A squeegee's front rubber blade is held on a curved steel wall by seven screws. Between the screws it would lift and leak air, so we need a strap that presses it on over its length.

All radii are from the wall's centre of curvature, and heights from the floor. The strap lies on the blade's inner face, at radius 812.5 mm. The blade is 3 mm thick, its top is 48 mm high, and it is about 800 mm long round the curve. The wall reaches from 18 to 55 mm high and 26.8 degrees to each side of the middle. The M4 screws sit 34 mm high, one in the middle and the others 8.3 degrees apart; their heads are 7.6 mm wide.

The floor drags at the blade with up to 100 N. With friction of 0.3 between rubber and steel, allow 0.5 N of pressure per millimetre. Wet with detergent; users change blades by hand. 300 a year.

Stainless 304 strip, laser-cut with its holes and then rolled, suits a long thin curve that stays wet. The outer face is rolled to 812.5 mm, so that it lies on the blade without being forced.

It is 1.52 mm thick and 22 mm high. The screws are 118 mm apart along the arc. Treated as a beam held at both ends, the strap bows 0.2 mm between them under 0.5 N/mm.

The height is centred on the screws and runs from 23 to 45 mm above the floor. That keeps both edges over the wall and below the blade's top, and leaves the blade free to bend further down. The ends stop with the wall at 26.8 degrees, 27 mm past the last screws.

The seven holes are 4.5 mm. All edges are deburred on both faces, with the holes and the four corners: whoever changes the blade holds the loose strap, and a burr on the blade's side would cut the rubber.

CAD program (build123d, mm):

```python
"""Front strap. z = 0 is the floor; the centre of curvature is at x = 0, y = -441."""

import math
from build123d import *

THIN = 1.52
THICK = 4.76
RUBBER = 3
CLEAR = {3: 3.4, 4: 4.5, 5: 5.5, 6: 6.6, 8: 9}  # clearance holes
BLADE_R, BLADE_REAR, BLADE_X, BLADE_H, CHANNEL, BEAM_X, BEAM_Z, WALL_Z = 850, 409, (385, 410), 48, 22, 375, 55, 18
BLADE_PRESS = 3
STRAP_SCREWS, STRAP_SCREW_Z, STRAP_PITCH = 7, 34, 8.3  # the blade screws: count, height and degrees between them
ARC_Y = BLADE_REAR - BLADE_R
REAR_WALL_R = BLADE_R - RUBBER - THICK
FRONT_WALL_R = REAR_WALL_R - CHANNEL - THICK
BEAM_R = REAR_WALL_R - CHANNEL / 2


def facet(point, normal):
    return Plane(origin=point, z_dir=normal)


def rod(start, way, d, length, mode=Mode.ADD):
    with Locations(facet(start, way)):
        Cylinder(d / 2, length, align=(Align.CENTER, Align.CENTER, Align.MIN), mode=mode)


def drill(points, way, d, depth):
    for point in points:
        rod(point, way, d, depth, Mode.SUBTRACT)


def outline(points, radius=0.0):
    """A polygon; a third number at a corner, or radius, rounds it."""
    with BuildSketch() as sketch:
        with BuildLine():
            Polyline([p[:2] for p in points], close=True)
        make_face()
        for p in points:
            if r := (p[2] if len(p) > 2 else radius):
                fillet(sketch.vertices().sort_by_distance((*p[:2], 0))[0], r)
    return sketch.sketch if sketch.face().normal_at().Z > 0 else Sketch([-sketch.face()])


def window(u, v, radius=0.0):
    (u0, u1), (v0, v1) = (s if isinstance(s, (tuple, list)) else (-s, s) for s in (u, v))
    return outline([(u0, v0), (u1, v0), (u1, v1), (u0, v1)], radius)


Z = Vector(0, 0, 1)


def sector(radius, t, half_angle, low, high):
    """A rolled strip about the squeegee's centre of curvature."""
    revolve(Pos(0, ARC_Y) * Rot(0, 0, 90 - half_angle) * Plane.XZ.location * window((radius, radius + t), (low, high)).face(), Axis((0, ARC_Y, 0), Z), 2 * half_angle)


def reach(x, radius):
    return math.degrees(math.asin(x / radius))


def radial(angle, radius, z):
    """A place on the squeegee's arc; its z points outward."""
    way = Vector(math.sin(math.radians(angle)), math.cos(math.radians(angle)))
    return Plane(Vector(0, ARC_Y, z) + way * radius, x_dir=Z, z_dir=way)


STRAP_ANGLES = [(k - (STRAP_SCREWS - 1) / 2) * STRAP_PITCH for k in range(STRAP_SCREWS)]
NOTCH_ANGLES = [(k - 3.5) * 5 for k in range(8)]
BEAM_ANGLE = reach(BEAM_X, BEAM_R)
BLADE_EDGES, STRAP_EDGES = (-BLADE_PRESS, BLADE_H), (STRAP_SCREW_Z - 11, STRAP_SCREW_Z + 11)
STRIPS = {"front wall": (FRONT_WALL_R, THICK, BEAM_ANGLE, (WALL_Z, BEAM_Z), 4), "rear wall": (REAR_WALL_R, THICK, BEAM_ANGLE, (WALL_Z, BEAM_Z), 4),
          "front blade": (FRONT_WALL_R - RUBBER, RUBBER, reach(BLADE_X[0], FRONT_WALL_R), BLADE_EDGES, CLEAR[4]), "rear blade": (BLADE_R - RUBBER, RUBBER, reach(BLADE_X[1], BLADE_R), BLADE_EDGES, CLEAR[4]),
          "front strap": (FRONT_WALL_R - RUBBER - THIN, THIN, BEAM_ANGLE, STRAP_EDGES, CLEAR[4]), "rear strap": (BLADE_R, THIN, BEAM_ANGLE, STRAP_EDGES, CLEAR[4])}  # inner radius, thickness, half angle, edges, holes
NOTCH = (8, 12)  # width, and top above the floor
name = "front strap"

radius, t, half_angle, (low, high), hole = STRIPS[name]
with BuildPart() as part:
    sector(radius, t, half_angle, low, high)
    for angle in STRAP_ANGLES:
        place = radial(angle, radius - 1, STRAP_SCREW_Z)
        drill([place.origin], place.z_dir, hole, t + 2)
    if name == "front blade":  # notches let the slurry in
        with Locations([radial(angle, radius, 0) for angle in NOTCH_ANGLES]):
            Box(2 * NOTCH[1], NOTCH[0], 4 * t, mode=Mode.SUBTRACT)

result = part.part
```
